A toy robot's arm is posed by hand and must hold in steps of 15°, then click on unharmed when it is forced. This part makes the click between the arm's hub and a crank. It has to hold the arm's own 0.17 N m and let go below 1.7 N m, where the linkage behind the crank would buckle.

The crank is acetal. Its flat face is our zero and has 24 radial grooves, from 9.2 to 13.3 mm from the axis. Each is 2.1 mm wide at the face, 0.3 mm at the bottom and 0.5 mm deep.

The acetal hub passes through the crank. From 0.6 mm beyond zero it has a bore 8 mm deep with six straight-sided keyways: at the mouth 4.8 mm from the axis at the root, 6.5 at the tip, 2.6 wide, and closing in by 0.6° on each face toward the floor. A post, up to 5.95 mm across, stands in its middle and reaches back to 12.9 mm behind zero. On the other side, a spring 8.4 mm across pushes toward the crank with 25 to 28 N from 2.2 mm behind zero. Quantity: 120,000 a year.

The part must turn with the hub yet slide along it by half a millimetre. I make it a flat disc with a keyed sleeve, moulded in PA6, since both neighbours are acetal and unlike plastics rub better.

The disc is 26.6 mm across and 2.2 mm thick, which fills the space to the spring. Eight ridges, 45° apart, drop into the crank's grooves at every 15° step. They are 0.5 mm high with flanks of atan(0.5 / 0.9) = 29°. Friction on the keys adds to the spring, so I estimate release between 0.35 and 0.8 N m, to be tested. Much steeper flanks could lock.

The sleeve has six straight-sided keys with 0.14 mm of play on each face at the hub's mouth and 0.18 mm at their ends. They reach 6 mm into the hub. At 0.8 N m they share about 140 N, under 3 MPa. A 6.2 mm hole clears the hub's post.

The part in FreeCAD (millimetres):

```python
"""Detent disc. Slides in the hub's spline; the spring presses its ridges into the crank's grooves.
Z runs along the axis toward the crank, whose face, the brief's zero, lies at Z = 61.4."""

import math
import FreeCAD as App
import Part
from FreeCAD import Vector

WALL = 2.2
DRAFT = 1
CRANK_FACE = 61.4
HUB_END = 62
HUB_SPLINE, SPLINE_PLAY = (6, 4.8, 6.5, 2.6), 0.25  # keys: number, root and tip from the axis, width
DETENT_R = (9.5, 13)
DETENTS = 24
RIDGE_W = 2.1
DETENT_H = 0.5


def tan(degrees):
    return math.tan(math.radians(degrees))


def face_teeth(count, r0, r1, z, rise):
    """Radial ridges on the face at z; the crank's grooves have the same section."""
    section = [(-RIDGE_W / 2, z), (RIDGE_W / 2, z), (0.15, z + rise), (-0.15, z + rise)]
    corners = [Vector(r0, y, height) for y, height in section]
    ridge = Part.Face(Part.makePolygon(corners + corners[:1])).extrude(Vector(r1 - r0, 0, 0))
    return [ridge.rotated(Vector(0, 0, 0), Vector(0, 0, 1), 360 * k / count) for k in range(count)]


def hub_spline(first_key, z, inset):
    """The outline of the straight-sided keys between shoulder hub and detent disc, moved inward by inset."""
    keys, root, tip, width = HUB_SPLINE
    root -= inset * tan(45 - 90 / keys)  # where the flank meets the flat between two keys
    tip -= inset
    side = width / 2 - inset
    points = []
    for k in range(keys):
        turn = App.Rotation(Vector(0, 0, 1), first_key + 360 * k / keys)
        for along, across in [(root, -side), (tip, -side), (tip, side), (root, side)]:
            points.append(turn.multVec(Vector(along, across, z)))
    return Part.makePolygon(points + points[:1])


rim = DETENT_R[1] + 0.3
disc = Part.makeCone(rim, rim - WALL * tan(DRAFT), WALL, Vector(0, 0, CRANK_FACE), Vector(0, 0, -1))

spline_end = HUB_END + 6
inset = SPLINE_PLAY / 2
spline = Part.makeLoft([
    hub_spline(90, CRANK_FACE, inset),
    hub_spline(90, spline_end, inset + (spline_end - CRANK_FACE) * tan(DRAFT)),
], True, True)

detent = disc.multiFuse([spline] + face_teeth(DETENTS // 3, *DETENT_R, CRANK_FACE, DETENT_H))
detent = detent.cut(Part.makeCylinder(6.2 / 2, 15, Vector(0, 0, 55)))

result = detent
Part.show(result)
```
